- Link of a disc clamp: a magnet in the turntable pulls this part, which is fixed in a plastic clamper, and a lifting arm raises both.
- Datum: the clamper's flat floor, positive towards the magnet.
- Clamper: bore 2.98 mm, from 0 to -1.5 mm; flat floor 14.8 mm across.
- Magnet: ring 10 mm outside, 4 mm hole, face at +1.05 mm. Pull wanted: at least 1 N, without touching the magnet's face. The hole is free down to +2.05 mm.
- Arm: 0.8 mm sheet, from -2.0 to -2.8 mm, with a 4 mm hole. In play the part must float 0.5 mm clear of it all round.
- The clamper has to find the turntable's centre by itself.
- Speed up to 580 rpm; damp air, -20 to +70 °C. 500,000 a year.

It has to be magnetic and cheap in quantity, so I cold head it from C10C steel and zinc plate it.

The head is 8 mm across and 0.7 mm thick, which leaves a 0.35 mm gap to the magnet. I estimate 1.6 N of pull, to be measured. A nose 3.7 mm in diameter reaches 0.65 mm into the magnet's 4 mm hole and centres the clamper within 0.15 mm. Its tip is coned to find the way in.

The shank is 3 mm. Pressed into the 2.98 mm bore with a short knurl, it cannot turn. In the arm's 4 mm hole it has 0.5 mm all round.

Behind the arm a turned groove, 2.3 mm in diameter and 0.65 mm wide, takes a standard E-clip. The clip's near face lies at -3.3 mm, 0.5 mm behind the sheet, so in play nothing rubs, and when the arm lifts it catches the clip.

The model, in CadQuery:

```python
"""Keeper. +Z points towards the magnet; the clamper's flat floor, the brief's datum, lies at z = -15.85. The shank's knurl is not drawn."""

import cadquery as cq

SHEET_T = 0.8
PLAY_Z = -13
CLIP_GROOVE, CLIP_D, CLIP_T, GROOVE_W = 2.3, 6, 0.6, 0.65  # E-clip DIN 6799

CONE_Z = PLAY_Z - 1.8
CLAMP_Z = -17.85

STUD_D, STUD_FLOAT = 3, 0.5  # in play the part turns this far clear of the arm on all sides
KEEPER_Z = CONE_Z - 0.35
KEEPER_T = 0.7
STUD_CLIP = CLAMP_Z - SHEET_T - STUD_FLOAT - CLIP_T
KEEPER = [(0, STUD_CLIP - 0.7), (STUD_D / 2, STUD_CLIP - 0.7), (STUD_D / 2, KEEPER_Z - KEEPER_T), (4, KEEPER_Z - KEEPER_T), (4, KEEPER_Z),
          (1.85, KEEPER_Z), (1.85, KEEPER_Z + 0.55), (1.25, KEEPER_Z + 1), (0, KEEPER_Z + 1)]  # the magnet draws its head; its nose centres in the magnet's bore

shaft = cq.Workplane("XZ").polyline(KEEPER).close().revolve(360, (0, 0, 0), (0, 1, 0))
shaft = shaft.faces("<Z").edges().fillet(0.25)
shaft = shaft.edges(cq.selectors.RadiusNthSelector(-1)).edges(">Z").fillet(0.25)

groove = (
    cq.Workplane("XY", origin=(0, 0, STUD_CLIP))
    .circle(CLIP_D / 2)
    .circle(CLIP_GROOVE / 2)
    .extrude(GROOVE_W)
)

result = shaft.cut(groove)
```
